Your part carries the contacts of a sensor's M12 A-coded male plug (IEC 61076-2-101) and closes the rear of its brass tube. Depths are from the tube's end face.

The tube is 10.6 mm outside and 9.5 mm inside, with a 0.15 mm chamfer at the bore's mouth, and the bore is free for 9.5 mm. A notch in its edge, 2 mm wide and 1.5 mm deep, lies opposite the plug's key. The cordset needs an 8.2 mm cup with its floor at 8 mm, and a key 1.4 mm wide that reaches to 3.05 mm from the axis. Four 1 mm pins stand on a 5 mm circle, at 45° to the key. Each has a 1.6 mm collar on the inner side of the floor.

Plugging pushes and pulls with 30 N, and the cordset tries to twist the part. Resin fills the tube behind it and must not come through. Service is −25 to 70 °C, at 200,000 pieces a year.

The contacts need an insulator that can grip pins without cracking, so this is a PA6 cup, injection moulded. Key, lug and pin holes all lie along the mould's pull.

A rim, 10.6 mm across and 1 mm thick, rests on the tube's end and takes the 30 N push at about 2.5 MPa. The nose slides in freely, and draft then tightens the body in the 9.5 mm bore, up to a 9.58 mm band, 2.8 mm long and unbroken for its first 1.3 mm. That band holds the liquid resin and, with the resin's bond under the closed floor, takes the pull.

A lug under the rim, 1.9 mm wide, sits in the notch with 0.05 mm of play a side, stops twisting and fixes the key's direction. The pin holes are 0.97 mm through a 1 mm floor, so they grip the pins and seal round them. The key stops 1 mm below the rim's face.

The part in OpenSCAD (millimetres):

```openscad
// Plug insert. z runs along the axis and out of the tube, whose end face is at z = 70 (BARREL_END); the key lies toward +x.

$fn = 96;
eps = 0.01;

// of the moulding
DRAFT = 0.5;
INNER_R = 0.2;
// insert in the brass tube: tight on the diameter, all round a band without draft
PRESS = 0.08;
PRESS_LEAD = 0.3;
NECK_D = 10.6;
BARREL_END = 70;
PLUG_SEAT_D = 9.5;
NOTCH_W = 2;
NOTCH_DEPTH = 1.5;
RIM_D = NECK_D;
RIM_T = 1;
RIM_EDGE = 0.2;
CUP_D = 8.2;
CUP_DEPTH = 9;
FLOOR_T = 1;
KEY_W = 1.4;
KEY_R = 3.05;
INSERT_BAND = 2.8;
LUG_PLAY = 0.1;
PIN_D = 1;
PIN_CIRCLE = 5;
PIN_GRIP = 0.03;
LENGTH = BARREL_END + RIM_T;
CUP_FLOOR = LENGTH - CUP_DEPTH;
INSERT_START = CUP_FLOOR - FLOOR_T;

// What the draft adds to a radius over this length.
function taper(length) = length * tan(DRAFT);

// Arc of radius r that rounds the corner p between its neighbours a and b.
function fillet(a, p, b, r) =
    let (
        u = (a - p) / norm(a - p),
        v = (b - p) / norm(b - p),
        half = acos(u * v) / 2,
        centre = p + (u + v) / norm(u + v) * r / sin(half),
        start = p + u * r / tan(half) - centre,
        from = atan2(start[1], start[0]),
        sweep = -sign(cross(u, v)) * (180 - 2 * half),
        steps = $fn / 8
    )
    [for (i = [0 : steps]) centre + r * [cos(from + sweep * i / steps), sin(from + sweep * i / steps)]];

body = (PLUG_SEAT_D + PRESS) / 2;
cup = CUP_D / 2;
band = BARREL_END - INSERT_BAND;
nose = body - taper(band - INSERT_START);

module section() {
    rim_bottom = [RIM_D / 2, BARREL_END];
    rim_top = [RIM_D / 2, LENGTH];
    cup_top = [cup + taper(CUP_DEPTH), LENGTH];
    cup_corner = [cup, CUP_FLOOR];
    cup_centre = [0, CUP_FLOOR];
    polygon(concat(
        [
            [0, INSERT_START],
            [nose - PRESS_LEAD / 2, INSERT_START],
            [nose, INSERT_START + PRESS_LEAD],
            [body, band],
            [body, BARREL_END],
            rim_bottom
        ],
        fillet(rim_bottom, rim_top, cup_top, RIM_EDGE),
        fillet(rim_top, cup_top, cup_corner, RIM_EDGE),
        fillet(cup_top, cup_corner, cup_centre, INNER_R),
        [cup_centre]
    ));
}

// A-coding key, between pins 1 and 2
module key() {
    height = CUP_DEPTH - RIM_T + eps;
    translate([KEY_R + KEY_W / 2, 0, CUP_FLOOR - eps])
        linear_extrude(height = height, scale = 1 - taper(height) / (KEY_W / 2)) {
            circle(d = KEY_W);
            translate([0, -KEY_W / 2])
                square([KEY_W / 2, KEY_W]);
        }
}

// Lug under the rim, against turning
module lug() {
    width = NOTCH_W - LUG_PLAY;
    reach = NOTCH_DEPTH - LUG_PLAY / 2 - width / 2;
    intersection() {
        translate([-(cup + body) / 2, 0, BARREL_END])
            rotate([90, 0, -90])
                linear_extrude(height = cup)
                    hull()
                        for (y = [-reach, reach])
                            translate([0, y])
                                circle(d = width);
        // ends inside the rim
        cylinder(d = NECK_D - LUG_PLAY, h = BARREL_END + RIM_T / 2);
    }
}

difference() {
    union() {
        rotate_extrude()
            section();
        key();
        lug();
    }
    // Pin holes
    for (a = [-45 : 90 : 225])
        rotate([0, 0, a])
            translate([PIN_CIRCLE / 2, 0, INSERT_START - eps])
                cylinder(d = PIN_D - PIN_GRIP, h = FLOOR_T + 2 * eps);
}
```
